Eight ballast plates hang on each side of the robot's tail, on two horizontal bars of 30 mm diameter. The plates' holes are 31 mm. Each bar end stands 28 mm out of the last plate. Design the stop that keeps the plates from walking off that end.

The stack's thickness varies with the plate stock, so the stop must hold wherever the last plate happens to end. One side's plates weigh 189 kg. A sideways jolt of 0.5 g, shared by two bar ends, puts 189 × 9.81 × 0.5 / 2 = 460 N on each stop, along the bar. Crews take plates off on site with a hand key, in rain and mud. We need 240 a year.

The stop has to grip a plain bar at any place, so it is a ring with a radial set screw; a groove or cross hole would fix its position.

It is turned from S355 hollow bar and zinc-plated. The 30.2 mm bore slides over the 30 mm bar by hand. At 52 mm outside, the ring overlaps the plate's 31 mm hole by about 10 mm all round, so the last plate cannot slip over it. The wall is 10.9 mm thick, which gives an M8 thread more than eight turns, and the screw sits at mid-length.

The ring is 18 mm long. Pushed against the plates, it leaves 10 mm of the 28 mm bar end showing, which takes up a thicker stack. Both ends are alike, with 1 mm chamfers at bore and rim, so it goes on either way round.

CAD program (build123d, mm):

```python
"""Ballast collar."""

import math
from build123d import *

BALLAST_BAR_D = 30
COLLAR_L = 18
Y = Vector(0, 1, 0)
Z = Vector(0, 0, 1)
LOW = (Align.CENTER, Align.CENTER, Align.MIN)


def outline(*corners):
    """A face inside corners given anticlockwise: (x, y), (x, y, fillet radius) or (x, y, radius, "arc") for an arc round that point."""
    centres = [Vector(c[:2]) for c in corners]
    radii = [c[2] if len(c) == 4 else 0 for c in corners]
    runs = []
    for k in range(len(corners)):
        a, b, ra, rb = centres[k - 1], centres[k], radii[k - 1], radii[k]
        way = (b - a).normalized().rotate(Axis.Z, math.degrees(math.asin((ra - rb) / (b - a).length)))
        runs.append([a + way.cross(Z) * ra, b + way.cross(Z) * rb, way])
    for corner, before, after in zip(corners, runs, runs[1:] + runs[:1]):
        if len(corner) == 3:
            cut = corner[2] * math.tan(math.radians(before[2].get_angle(after[2])) / 2)
            before[1], after[0] = before[1] - before[2] * cut, after[0] + after[2] * cut
    with BuildSketch() as face:
        with BuildLine():
            for corner, before, after in zip(corners, runs, runs[1:] + runs[:1]):
                Line(*before[:2])
                if len(corner) > 2:
                    TangentArc(before[1], after[0], tangent=before[2])
        make_face()
    return face.sketch


def turned(*profile):
    """A round piece about z from the corners (radius, z) of its half section."""
    with BuildPart() as part:
        revolve(Plane.XZ * outline(*profile), Axis.Z)
    return part.part


def ring(d, bore, length, edge=0.5):
    """A sleeve from z = 0, with a lead-in at both mouths."""
    r, i = d / 2, bore / 2
    return turned((i + edge, 0), (r - edge, 0), (r, edge), (r, length - edge), (r - edge, length), (i + edge, length), (i, length - edge), (i, edge))


def axis(point, way, across=None):
    """The place at a point whose z runs this way."""
    return Location(Plane(point, x_dir=across, z_dir=way))


def rod(d, start, way, length, mode=Mode.ADD):
    """Adds a round bar to the part being built."""
    with Locations(axis(start, way)):
        Cylinder(d / 2, length, align=LOW, mode=mode)


def drill(d, start, way, depth):
    rod(d, start, way, depth, Mode.SUBTRACT)


with BuildPart() as collar:
    add(ring(52, BALLAST_BAR_D + 0.2, COLLAR_L, 1))
    drill(8, (0, 26, COLLAR_L / 2), -Y, 14)

result = collar.part
```
